- Brings cold R134a vapour from a bath's evaporator back to the compressor below it.
- Datum: the compressor's suction mouth, facing right; bore 6.5 mm, lap 6 mm.
- The evaporator's mouth faces down, with the same bore and lap. It lies 62 mm left, 13 mm forward and 82 mm up, just inside a 14 mm hole in the tank's insulation.
- The compressor rocks on rubber mounts; the evaporator is fixed.
- The part wears a foam sleeve 4 mm thick against dripping water, and the sleeve needs room too.
- A panel is 26 mm to the right. The compressor's top is 50 mm up, and the insulation's underside 78 mm up.
- A terminal box stands 27 to 67 mm behind the datum. It reaches 15 mm to the right and ends 11 mm below the datum.
- Up to 10 bar when standing. Yearly need: 2,000.

This line joins a rocking compressor to a fixed tank, with mouths only 104 mm apart. A direct tube would be too stiff for its joints.

- **Loop:** the tube runs 75 mm back, 62 mm up, forward again and then across over the compressor. It is about 320 mm long, three times the direct distance, and has legs in all three directions. Whichever way the compressor rocks, some leg bends.
- **Clearance with the sleeve:** the sleeved tube is 14.2 mm thick. It passes about 4 mm above the terminal box, 3 mm from the panel and 5 mm above the compressor's top.
- **Tube:** copper, 6.35 × 0.8 mm, bent at a radius of 12.5 mm, about two diameters. It is brazed into both sockets with a gap of 0.075 mm a side.
- **Last leg:** 7.5 mm of straight stands under the evaporator's mouth, so the 6 mm lap stays well clear of the bend.

The model, in build123d:

```python
"""Suction tube. The compressor's suction mouth, the datum, is at (62, 5, 90); x points right, y forward and z up."""

from math import radians, tan
from build123d import *

SMALL_TUBE = 6.35
TUBE_WALL = 0.8
TUBE_R = 12.5
LAP = 6
STUB_Y = 5
STUB_Z = 90
MOUTH_X, LANE_X = 62, 78  # the compressor's suction mouth, and the tube's lane beside the compressor
SUCTION_LOOP = -70
COIL_OUT = 18
TAIL_Z = 172
Z = Vector(0, 0, 1)
IN_X = MOUTH_X - LAP
CROSS_Z = TAIL_Z - 20
COPPER = (TUBE_R, SMALL_TUBE, TUBE_WALL)
SUCTION = ([(IN_X, STUB_Y, STUB_Z), (LANE_X, STUB_Y, STUB_Z), (LANE_X, SUCTION_LOOP, STUB_Z), (LANE_X, SUCTION_LOOP, CROSS_Z),
            (LANE_X, COIL_OUT, CROSS_Z), (0, COIL_OUT, CROSS_Z), (0, COIL_OUT, TAIL_Z + LAP)], *COPPER)


def at(point, way=Z, x_dir=None):
    """A place whose z points along way."""
    return Plane(origin=point, x_dir=x_dir, z_dir=way).location


def route(corners, r):
    """Straights through the corners, joined by bends."""
    corners = [Vector(p) for p in corners]
    here = corners[0]
    with BuildLine() as path:
        for a, b, c in zip(corners, corners[1:], corners[2:]):
            u, v = (b - a).normalized(), (c - b).normalized()
            back = r * tan(radians(u.get_angle(v)) / 2)
            if (b - u * back - here).length > 0.001:
                Line(here, b - u * back)
            here = b + v * back
            TangentArc(b - u * back, here, tangent=u)
        Line(here, corners[-1])
    return path.wire()


def tube(corners, r, d, wall):
    with BuildPart() as bent:
        with BuildSketch(at(corners[0], Vector(corners[1]) - Vector(corners[0]))):
            Circle(d / 2)
            if wall:
                Circle(d / 2 - wall, mode=Mode.SUBTRACT)
        sweep(path=route(corners, r))
    return bent.part


result = tube(*SUCTION)
```
